The piston of a double-acting air cylinder turns air pressure into thrust and stops the load at both ends. All positions are for the retracted rod, measured rearward from the body's front face.

- Bore 50.015 mm, hard anodised; rear wall at 55.5, with a 2 mm corner radius.
- Rod: shoulder at 49.2, spigot 14.04 mm. Its end is spread to a 17 mm cone, 2 mm long, ending at 55.2.
- After the 30 mm stroke, the piston stops on a collar hub 30 mm wide, ending at 19.2. The collar's wider face lies at 14.
- Air enters through 3 mm drillings centred at 14.3 and 53.8. Neither may be shut off at a stop.
- Seal: nitrile, 42 mm inside, 2.8 wide, 4.5 high when free.
- Pressure to 1.0 MPa from either side, 1.5 at proof; blows of 0.46 J.
- Yearly need: 10,000.

Shoulder and rear wall leave 6.3 mm for the piston's centre, which is little for a seal and two guiding lands. So the front is dished by 3.2 mm to take in the hub, and the rim grows forward to 8 mm. The 3.2 mm seal groove then has 2.4 mm of metal on each side; a flat front would leave 0.8.

Behind, a land 32 mm wide and 1.5 high meets the wall. It holds the rim off, so about half of the rear drilling stays open. At the front stop the rim ends at 16 mm, just clear of the other one.

The part is round throughout, so it is turned from 6061-T6 bar, with hole, rim and groove in one chucking to keep them true. The groove's 42 mm floor squeezes the seal by 11%. At 49.8 mm the rim clears the bore by 0.1 mm a side. A countersink receives the rod's swaged end.

CAD program (CadQuery, mm):

```python
"""Piston."""

import math
import cadquery as cq

BORE = 50
STROKE = 30
LEAD = 0.5  # lead-in chamfers
LENGTH = 60.5
REAR_WALL = 5
FLOOR_Z = LENGTH - REAR_WALL
HUB_END_Z = 19.2
SPIGOT_D = 14
SWAGE_D, SWAGE_L, SWAGE_SINK = 17, 2, 0.3  # the rod's end, spread into the piston's countersink
PISTON_Z = HUB_END_Z + STROKE
PISTON_D = BORE - 0.2
STOP_D, DISH_DEPTH, REAR_STOP_H = 32, 3.2, 1.5  # a dish in front takes in the hub; a raised land behind keeps the rear drilling open
PISTON_GROOVE_D, PISTON_GROOVE_W = 42, 3.2
RIM_Z = (PISTON_Z - DISH_DEPTH, FLOOR_Z - REAR_STOP_H)
PISTON_SEAL_Z = sum(RIM_Z) / 2
ROD_END_Z = FLOOR_Z - SWAGE_SINK


def half_section(points):
    """A closed outline of (radius, z) points, ready to revolve about Z."""
    return cq.Workplane("XZ").polyline(points).close()


def piston_face(stop_z, rim_z):
    """(radius, z) from a stop face out to the piston's rim."""
    return [(STOP_D / 2, stop_z), (STOP_D / 2 + abs(rim_z - stop_z), rim_z),
            (PISTON_D / 2 - LEAD, rim_z), (PISTON_D / 2, rim_z + math.copysign(LEAD, PISTON_SEAL_Z - rim_z))]


def piston_countersink():
    return [(SWAGE_D / 2, FLOOR_Z), (SWAGE_D / 2, ROD_END_Z), (SPIGOT_D / 2, ROD_END_Z - SWAGE_L)]


groove = (
    cq.Workplane("XY", origin=(0, 0, PISTON_SEAL_Z))
    .circle(BORE / 2)
    .circle(PISTON_GROOVE_D / 2)
    .extrude(PISTON_GROOVE_W / 2, both=True)
)

piston = (
    half_section([
        (SPIGOT_D / 2, PISTON_Z + LEAD), (SPIGOT_D / 2 + LEAD, PISTON_Z), *piston_face(PISTON_Z, RIM_Z[0]),
        *reversed(piston_face(FLOOR_Z, RIM_Z[1])), *piston_countersink()])
    .revolve(360, (0, 0, 0), (0, 1, 0))
    .cut(groove)
)

result = piston
```
